Each of a drone's two cruise motors needs a mount in the mouth of its nacelle: 400 a year. Take the motor's seating plane as datum, depths going aft, and angles anticlockwise from level as seen from ahead.

- Motor: 50 mm base, four M3 threads on a 25 mm circle at 45°, 135°, 225° and 315°. Four 8 mm air openings lie at 14 mm radius at 0°, 90°, 180° and 270°. The cooling air and three 2.5 mm leads must get through to the nacelle.
- Nacelle: round socket, 48.3 mm bore, 10 mm deep. Three countersunk M3 × 8 screws come in radially from outside, 5 mm deep, at 210°, 270° and 330°.

The motor pulls with about 30 N and twists with 0.65 N m at its peak. It gets hot, and the nacelle is plastic, so spread the heat. The mount must come out for service with the motor on it.

The mount is round, carries heat and needs threads that survive service. That makes it a turned cup in 6061-T6, drilled and tapped in a jig.

- It is 48 mm across and 10 deep, 0.3 mm looser than the socket so that it slides out by hand. A 0.5 mm chamfer at the rear edge helps it in.
- The front wall is 3 mm thick, with four 3.4 mm holes for the motor's screws.
- The rim is 5 mm thick, from a 38 mm bore. That gives the three radial M3 screws 5 mm of thread in metal. Thrust and torque together load each with only about 14 N on average.
- Four 9 mm vents face the motor's 8 mm openings, so a small error in angle doesn't choke them. A fifth hole of the same size lies in the middle. At least 4 mm of metal stays between a vent and a screw hole.

Hollowing the back saves weight and leaves room for the screw heads and the bend of the leads.

The model, in build123d:

```python
"""Firewall."""

from math import cos, radians, sin
from build123d import *

M3_CLEAR = 3.4
FIREWALL_D, FIREWALL_LENGTH, FIREWALL_WEB, FIREWALL_BORE = 48, 10, 3, 38
FIREWALL_VENT, FIREWALL_SCREWS = 9, (210, 270, 330)  # the vents face those of the motor
CRUISE_MOTOR = {"d": 48, "base": (50, 8), "vents": (14, 8), "stack": (11, 23), "ring": (9, 26), "hub": (14, 31), "seat": 36, "teeth": 12, "poles": 14}
MOTOR_CIRCLE = 25
X = Vector(1, 0, 0)
CUT = Mode.SUBTRACT
STANDING = (Align.CENTER, Align.CENTER, Align.MIN)


def towards(point, z_dir):
    return Plane(origin=point, z_dir=z_dir).location


def barrel(d, zs, places=((0, 0),), mode=Mode.ADD):
    """A cylinder between two heights at each of the places."""
    with Locations(*places), Locations((0, 0, min(zs))):
        Cylinder(d / 2, abs(zs[1] - zs[0]), align=STANDING, mode=mode)


FIREWALL_SPOTS = [Rotation(0, 0, angle) * towards((0, 0, -FIREWALL_LENGTH / 2), X) for angle in FIREWALL_SCREWS]  # Z points out of the rim
MOTOR_SCREWS = [(MOTOR_CIRCLE / 2 * cos(radians(a)), MOTOR_CIRCLE / 2 * sin(radians(a))) for a in range(45, 360, 90)]
FIREWALL_VENT_R = CRUISE_MOTOR["vents"][0]
FIREWALL_VENTS = [(0, 0), *((FIREWALL_VENT_R * cos(radians(a)), FIREWALL_VENT_R * sin(radians(a))) for a in range(0, 360, 90))]

with BuildPart() as wall:
    barrel(FIREWALL_D, (-FIREWALL_LENGTH, 0))
    chamfer(wall.edges().group_by(Axis.Z)[0], 0.5)
    barrel(FIREWALL_BORE, (-FIREWALL_LENGTH, -FIREWALL_WEB), mode=CUT)
    barrel(FIREWALL_VENT, (-FIREWALL_WEB, 0), FIREWALL_VENTS, CUT)
    barrel(M3_CLEAR, (-FIREWALL_WEB, 0), MOTOR_SCREWS, CUT)
    barrel(3, (FIREWALL_BORE / 2 - 1, FIREWALL_D / 2), FIREWALL_SPOTS, CUT)  # M3

result = wall.part
```
